The steel elbow of a folding cable arm has four flat tongues at its sides, close to a server and its cables. Each needs a soft cover.

- The tongue is 11 mm wide, 7 mm long and 1.21 mm thick. Over its last 3 mm, a barb stands out 0.5 mm on each edge.
- The tongue grows from a straight sheet edge about 17 mm long, on which the cover seats.
- Nearby pin heads stand 1.1 mm above the sheet. The cover must stand higher, to take knocks first.
- It is pushed on by hand and must stay on when rubbed or knocked.
- Air around it reaches 60 °C.
- 400,000 a year.

The cover has to grip a barbed tongue without glue, so it is a block of TPE with a blind slot. The slot is 10.7 by 0.91 mm, 0.3 mm under the tongue both ways, and the barbs bite into its sides. At 7.2 mm deep it lets the mouth seat on the sheet edge before the tongue bottoms.

The block is 4.6 mm thick at its mouth, so it stands 1.7 mm above the sheet there, 0.6 mm more than the pin heads. That leaves at least 1.6 mm of rubber over each face of the slot and 2.3 mm beyond its end.

It is injection moulded along the slot, which a blade of the core forms. The outside has 1.5 degrees of draft the same way, and the exposed edges are rounded by 1 mm. One outer corner is cut off at a slant, which leaves about 1.7 mm of rubber at the slot's inner corner, so the block covers the whole tongue. A slant 2.5 mm further in along the block's end would cut about 0.17 mm past that corner. It would leave a slit about 0.3 mm long there, a weak spot where the rubber may tear, with the corner of the steel tongue bare behind it.

The model, in FreeCAD:

```python
"""Bumper."""

import math

import FreeCAD as App
import Part
from FreeCAD import Vector

T = 1.21
PLAY = 0.2
PRONG_W = 11
PRONG_L = 7
BUMPER_H = 4.6
BUMPER_GRIP = 0.3
BUMPER = [(-9, 0), (8.5, 0), (8.5, 9.5), (-5.5, 9.5), (-9, 5.7)]

# Block narrowing by 1.5 degrees per side away from the y = 0 face
inset = 9.5 * math.tan(math.radians(1.5))
block = Part.makeWedge(
    -9, 0, -BUMPER_H / 2, -BUMPER_H / 2 + inset, -9 + inset,
    8.5, 9.5, BUMPER_H / 2, BUMPER_H / 2 - inset, 8.5 - inset,
)
points = [Vector(x, y, -BUMPER_H) for x, y in BUMPER]
outline = Part.Face(Part.makePolygon(points + points[:1])).extrude(
    Vector(0, 0, 2 * BUMPER_H)
)

bumper = block.common(outline)
bumper = bumper.makeFillet(1, [e for e in bumper.Edges if e.CenterOfMass.y > 0.1])

slot_w = PRONG_W - BUMPER_GRIP
slot_l = 2 * (PRONG_L + PLAY)
slot_h = T - BUMPER_GRIP
slot = Part.makeBox(
    slot_w, slot_l, slot_h, Vector(-slot_w / 2, -slot_l / 2, -slot_h / 2)
)

result = bumper.cut(slot)
Part.show(result)
```
